A racing quadcopter's 67 g battery lies on this deck, held by a strap 12 mm wide and 1.4 mm thick, and presses on it with 33 N in a hard landing. The deck rests on four posts with M2 threads, at (±11, -35) and (±10.5, 38) mm from the aircraft's centre, nose toward -y. Between the front posts a 14 mm lens tilts up to 1.8 mm above the deck's underside, ahead of y = -33. An action camera's mount sits on the front and takes a third M2 screw from below at (1.6, -22.4). The printed nose has a bed 4.3 mm wide for the deck at each front post, and its cheeks end at y = -25.5; behind them the side panels leave 26.9 mm for the deck's width. Warm circuit boards lie underneath, and the battery lead must be tied down behind the rear posts with a 2.5 mm cable tie. The firm builds 400 aircraft a year.

I rout it from 2 mm 7075-T6 sheet and anodise it. The front is a fork with 4 mm prongs and an 18 mm opening back to y = -29, so the lens can rise through it.

Strap slots 2 mm wide lie at x = ±10. The rear pair is 25.5 mm long, so the 12 mm strap can shift fore and aft in it; the front pair is 10 mm long, too short for this strap, and only saves weight. A window and three vents save 1.2 g, but in flight the battery covers them, so they let out little warm air; it has to leave under the deck's rear edge, where the body is open. The weakest section crosses the window and the slots, where 10.6 mm of width is left, in four strips; their broken edges lower its section modulus from 7.1 to 6.5 mm³. With 33 N in the middle of the 73 mm span the stress there is 602 / 6.5 = 93 MPa, which 7075 bears easily.

A round tab behind the rear edge has a 3.2 mm hole for the cable tie. The vents are 1.8 mm wide, which calls for a 1.5 mm cutter; the same cutter makes the 1 mm inside corners. The battery, its strap and its lead all press on the plate's edges, which, if left sharp, could cut the pack's pouch or the lead's insulation. So all edges, those of the slots and the tie's hole too, are broken by 0.3 mm before the plate is anodised. The five M2 screw holes are only deburred: a 0.3 mm break would open their mouths to 2.8 mm, and leave the 3 mm brass sleeves in the camera's mount, through which the front screws clamp the deck, a rim of just 0.1 mm to press on.

The model, in build123d:

```python
"""Top plate. Battery deck, forked round the camera, with a tab for the lead's tie."""

from build123d import *

M2_CLEAR = 2.2
TOP_T = 2
FRONT_POST, REAR_POST = (11, -35), (10.5, 38)
NOSE_Y = -38
CORNER_R = 3
TOP_HALF, TOP_REAR = 13.3, 40.5
FORK_W, FORK_ROOT, FORK_R = 4, -29, 1
TAB_R, TAB_Y = 6.5, 41.5
TIE_HOLE = 3.2
WINDOW_FRONT, WINDOW_REAR = (12, -2.5, 4.5), (10, 12.5)  # width, from y, to y; width, to y
WINDOW_R = 1
VENT_L, VENT_W, VENT_Y, VENT_PITCH = 10, 1.8, 21.2, 3.1
SLOT_X, SLOT_W = 10, 2
SLOTS = ((-9, 1), (2.5, 28))  # from y, to y
EDGE_BREAK = 0.3  # spares the battery, its strap and its lead
CHEEK_REAR = -25.5
PRONGS = ((-7.3, -4.9), (0, 3.2), (5.1, 8.3))  # on the action camera's mount, not this fork: from x, to x
HEEL = (sum(PRONGS[1]) / 2, -22.4)


def both_sides(*points):
    return [(side * x, y) for x, y in points for side in (-1, 1)]


def corners(sketch, *points):
    """The sketch's vertices that lie nearest to the given points."""
    return [sketch.vertices().sort_by_distance((x, y, 0))[0] for x, y in points]


POSTS = both_sides(FRONT_POST, REAR_POST)

fork_in, fork_out = FRONT_POST[0] - FORK_W / 2, FRONT_POST[0] + FORK_W / 2
with BuildPart() as plate:
    with BuildSketch() as outline:
        half = [(fork_in, FORK_ROOT), (fork_in, NOSE_Y), (fork_out, NOSE_Y), (fork_out, CHEEK_REAR), (TOP_HALF, CHEEK_REAR + 3), (TOP_HALF, TOP_REAR)]
        Polygon(*half, *[(-x, y) for x, y in half[::-1]], align=None)
        fillet(corners(outline, *both_sides(*half[:3])), FORK_R)
        fillet(corners(outline, *both_sides(half[-1])), CORNER_R - 0.5)
        with Locations((0, TAB_Y)):
            Circle(TAB_R)
        fillet(corners(outline, *both_sides((TAB_R, TOP_REAR))), 1.5)
        with BuildSketch(mode=Mode.SUBTRACT) as window:
            (wide, front, middle), (narrow, rear) = WINDOW_FRONT, WINDOW_REAR
            with Locations((0, (front + middle) / 2)):
                RectangleRounded(wide, middle - front, 2 * WINDOW_R)
            with Locations((0, rear / 2)):
                RectangleRounded(narrow, rear, WINDOW_R)
            fillet(corners(window, *both_sides((narrow / 2, middle - 0.3))), WINDOW_R)
        with Locations((0, VENT_Y)), GridLocations(0, VENT_PITCH, 1, 3):
            SlotOverall(VENT_L, VENT_W, mode=Mode.SUBTRACT)
        for front, rear in SLOTS:
            with Locations(*both_sides((SLOT_X, (front + rear) / 2))):
                SlotOverall(rear - front, SLOT_W, rotation=90, mode=Mode.SUBTRACT)
    extrude(amount=TOP_T)
    with Locations((0, TAB_Y)):
        Hole(TIE_HOLE / 2)
    chamfer([edge for face in plate.faces().filter_by(Axis.Z) for edge in face.edges()], EDGE_BREAK)
    with Locations(*POSTS, HEEL):  # cut after the chamfer, as the screw holes are only deburred
        Hole(M2_CLEAR / 2)

result = plate.part
```
